Side wall of a rack-mounted RF generator. The tool's brackets hold the unit by its two side walls. Datum: y back from the first bracket screws, z up from the case's underside, mm.

- Brackets lie flat on the outside: M5 screws at y 0, 89, 231, 320 and z 37, 98. Each wall carries half of 38.6 kg, 189 N.
- Cold plate's edge, z 48 to 68: M3 threads every 57.5, y 0 to 345, z 58.
- Two wiring bars: M3 at y -2 and 285, z 26.
- Stepped front panel: inner faces at y -40.5 below and 1.5 above a shelf, whose underside is at z 119.5. M3 nut at y -17.5, z 82.
- Fan partition and rear panel: M3 nuts at y 387 and 416, z 16, 76, 136. Rear panel's inner face: y 423.5.
- Covers at z 2 and 150 take M4 screws 8.5 in from the wall's outer face, y 21, 65 to 360 every 59, 404.
- Seams conduct. 400 a year.

I make the wall as one bent channel of bare 1.5 mm 5052-H32, punched on a turret and folded on a press brake. This alloy takes the 1.5 mm inside radius, and bare metal keeps the seams conductive.

- Flanges 16 mm wide carry the covers. An M4 clinch nut, 7.9 mm across and 8.5 mm from the outer face, clears the bend by 1.5 mm and the flange's edge by 3.5 mm.
- The bracket screws get M5 clinch nuts in 6.4 mm holes, because 1.5 mm of sheet holds less than two turns of thread. Eight nuts share 189 N, about 24 N each.
- All sixteen M3 holes are countersunk, so that the brackets lie flat. The countersink is 1.1 mm deep and fits the sheet.
- The front edge steps back 42 mm above the shelf, and a small notch clears the inside of the shelf's bend.

CAD program (build123d, mm):

```python
"""Left wall. s is -1 for the left wall and 1 for the right."""

from build123d import *

UP = (0, 0, 1)
DOWN = (0, 0, -1)
FRONT = (0, -1, 0)
BACK = (0, 1, 0)
UNDER = (Align.CENTER, Align.CENTER, Align.MAX)
CLEAR = {3: 3.4, 4: 4.5, 5: 5.5, 6: 6.6}
SUNK, SUNK_HOLE = {3: 5.6, 4: 7.5}, {3: CLEAR[3], 4: 4.6}  # DIN 965 heads
CLINCH = {3: (4.2, 6.3, 1.5), 4: (5.4, 7.9, 2), 5: (6.4, 8.7, 2)}  # shank, body, height


def grid(xs, ys, z=0):
    return [(x, y, z) for x in xs for y in ys]


def moved(points, *origins, lift=0):
    return [(x + a, y + b, z + c + lift) for a, b, c in origins for x, y, z in points]


WIDTH, DEPTH, HEIGHT = 445, 425, 152
STEP, SHELF_Z = 42, 121
T = 1.5
COVER_T = 2
FLANGE = 16
SIDE, INNER, RIM_Z = WIDTH / 2, WIDTH / 2 - T, HEIGHT - COVER_T
END_INSET, SIDE_INSET = 7.5, 8.5
ROW_X = [77.5 * k for k in range(-2, 3)]
ROW_Y = [21, *[DEPTH / 2 + 59 * (k - 2.5) for k in range(6)], DEPTH - 21]
PARTITION_Y, PARTITION_ROW, PARTITION_EAR, VENT_EAR = 367, 376, 387, 416
EAR_Z = (16, 76, 136)
FRONT_EAR = (-17.5, 82)
MOUNT_Y, MOUNT_Z, MOUNT_X = (0, 89, 231, 320), (37, 98), 213
VENT_X = 112
LACING_Y = (-2, 285)
LACING_Z = 26
PLATE_Z = 58
PLATE_T = 20
BOTTOM = PLATE_Z - PLATE_T / 2
PLATE_ROW = [57.5 * k for k in range(7)]
WATER_X = 147.5
PASSES = 6
TUBE_R = WATER_X / (PASSES - 1)
COUPLER_X = 3 * TUBE_R
LINE_Z = 23
JACK = (COUPLER_X, -STEP, BOTTOM - LINE_Z)
HOOD_NUTS = moved(grid((-38.5, 38.5), [T]), JACK)
FAN_HOLES = [(x, 0, z) for x in (-52.5, 52.5) for z in (-52.5, 52.5)]
FANS = grid((-VENT_X, VENT_X), [PARTITION_Y], HEIGHT / 2)
ROWS = {"Left wall": [grid([SIDE_INSET - SIDE], ROW_Y)] * 2, "Right wall": [grid([SIDE - SIDE_INSET], ROW_Y)] * 2,
        "Connector panel": [grid(ROW_X, [END_INSET]), grid(ROW_X, [END_INSET - STEP])],
        "Fan partition": [grid(ROW_X, [PARTITION_ROW])] * 2, "Vent panel": [grid(ROW_X, [DEPTH - END_INSET])] * 2}  # top, bottom
EARS = {"Connector panel": [FRONT_EAR], "Fan partition": [(PARTITION_EAR, z) for z in EAR_Z], "Vent panel": [(VENT_EAR, z) for z in EAR_Z]}
WALL_SCREWS = [(held, (s * SIDE, y, z), (s, 0, 0)) for s, bars in ((-1, LACING_Y), (1, LACING_Y[1:]))
               for held, row in {"Cold plate": [(y, PLATE_Z) for y in PLATE_ROW] + [(y, LACING_Z) for y in bars], **EARS}.items() for y, z in row]
NUTS = {3: [(sheet, (s * (INNER - T), y, z), (-s, 0, 0)) for sheet, ears in EARS.items() for s in (-1, 1) for y, z in ears],
        4: [(sheet, (x, y, z), way) for sheet, rows in ROWS.items() for row, z, way in zip(rows, (RIM_Z - T, COVER_T + T), (DOWN, UP)) for x, y, _ in row]
        + [("Fan partition", p, FRONT) for p in moved(FAN_HOLES, *FANS)] + [("Connector panel", p, BACK) for p in HOOD_NUTS],
        5: [(sheet, (s * INNER, y, z), (-s, 0, 0)) for sheet, s in (("Left wall", -1), ("Right wall", 1)) for y in MOUNT_Y for z in MOUNT_Z]
        + [("Vent panel", (x, DEPTH - T, z), FRONT) for x in (-MOUNT_X, MOUNT_X) for z in MOUNT_Z]}  # sheet, seat, way of the body


def at(point, way=UP):
    return Plane(point, z_dir=way).location


def block(x, y, z, mode=Mode.ADD):
    """A box between two values on each axis."""
    with Locations(tuple(sum(span) / 2 for span in (x, y, z))):
        Box(*[abs(b - a) for a, b in (x, y, z)], mode=mode)


def holes(points, way, d, depth):
    with Locations(*[at(p, way) for p in points]):
        Cylinder(d / 2, depth, align=UNDER, mode=Mode.SUBTRACT)


def countersunk(points, way, d):
    with Locations(*[at(p, way) for p in points]):
        CounterSinkHole(SUNK_HOLE[d] / 2, SUNK[d] / 2, COVER_T, 90)


def nut_holes(sheet):
    for d, nuts in NUTS.items():
        for way in sorted({w for s, _, w in nuts if s == sheet}):
            holes([p for s, p, w in nuts if (s, w) == (sheet, way)], way, CLINCH[d][0], T)


def folded(plane, corners, width, t=T):
    """A strip bent along the corners of its middle line, half its width to each side of the plane."""
    with BuildPart() as strip:
        with BuildSketch(plane):
            with BuildLine():
                FilletPolyline(*corners, radius=1.5 * t)
            trace(line_width=t)
        extrude(amount=width / 2, both=True)
    return strip.part


s = -1

x, lip, front, rear = s * (SIDE - T / 2), s * (SIDE - FLANGE), T - STEP, DEPTH - T
with BuildPart() as wall:
    for start, z in ((T, RIM_Z - T / 2), (front, COVER_T + T / 2)):
        add(folded(Plane.XZ.offset(-(start + rear) / 2), [(lip, z), (x, z), (x, SHELF_Z - T)], rear - start))
    block((lip, s * SIDE), (front, front + T), (SHELF_Z - 2 * T, SHELF_Z), Mode.SUBTRACT)  # clears the shelf's bend
    countersunk([p for _, p, way in WALL_SCREWS if way[0] == s], (s, 0, 0), 3)
    nut_holes("Right wall" if s > 0 else "Left wall")

result = wall.part
```
